Three small motors in a robot's elbow each drive a keyed spur pinion, and each pinion needs something at its free end that holds it back against the shaft's shoulder. The shaft is 16 mm across with an M5 thread in its end. That end lies 1, 14 or 30 mm inside the pinion's bore, depending on the motor. The pinion's end face is at least 32 mm across and is the datum; its keyway is open there and reaches 10.3 mm from the axis. Around the tightest of the three, a space 32 mm across is free. Spur teeth give no steady axial load, but the drives reverse all day, in grease. With three to a robot, 360 are used a year.

A thick washer under an M5 screw does the job. The screw pulls the washer onto the pinion's end face, and as the shaft ends at least 1 mm deeper, the clamping force always reaches the pinion and never the shaft.

The diameter follows from the keyway. At 24 mm the washer reaches 12 mm from the axis, past the keyway's 10.3 mm, so it bears all round and also keeps the key in. In the tightest place it leaves 4 mm free on every side.

It has to bridge a 16 mm bore from a screw head of only 8.5 mm, so it is 4 mm thick and of C45, not a stamped standard washer that would dish. The hole is 5.5 mm.

One size fits all three pinions; only the screws differ in length. The washers are laser-cut and tumbled, and stay bare in the grease.

The part in build123d (millimetres):

```python
"""Pinion cap."""

from functools import cache
from build123d import *

Z = Vector(0, 0, 1)
ORIGIN = Vector(0, 0, 0)
CLEAR = {3: 3.4, 4: 4.5, 5: 5.5, 6: 6.6, 8: 9, 10: 11, 12: 13.5, 16: 17.5, 20: 22}
PINION_CAP = (24, CLEAR[5], 4)


def at(origin, way=Z, across=None):
    """A place whose z points along way."""
    return Location(Plane(origin, z_dir=way) if across is None else Plane(origin, across, way))


def rod(d, start, end, centre=ORIGIN, way=Z, mode=Mode.ADD):
    with Locations(at(Vector(centre) + way * ((start + end) / 2), way)):
        Cylinder(d / 2, abs(end - start), mode=mode)


@cache
def ring(outside, inside, height):
    with BuildPart() as piece:
        rod(outside, 0, height)
        if inside:
            Hole(inside / 2)
    return piece.part


result = ring(*PINION_CAP)
```
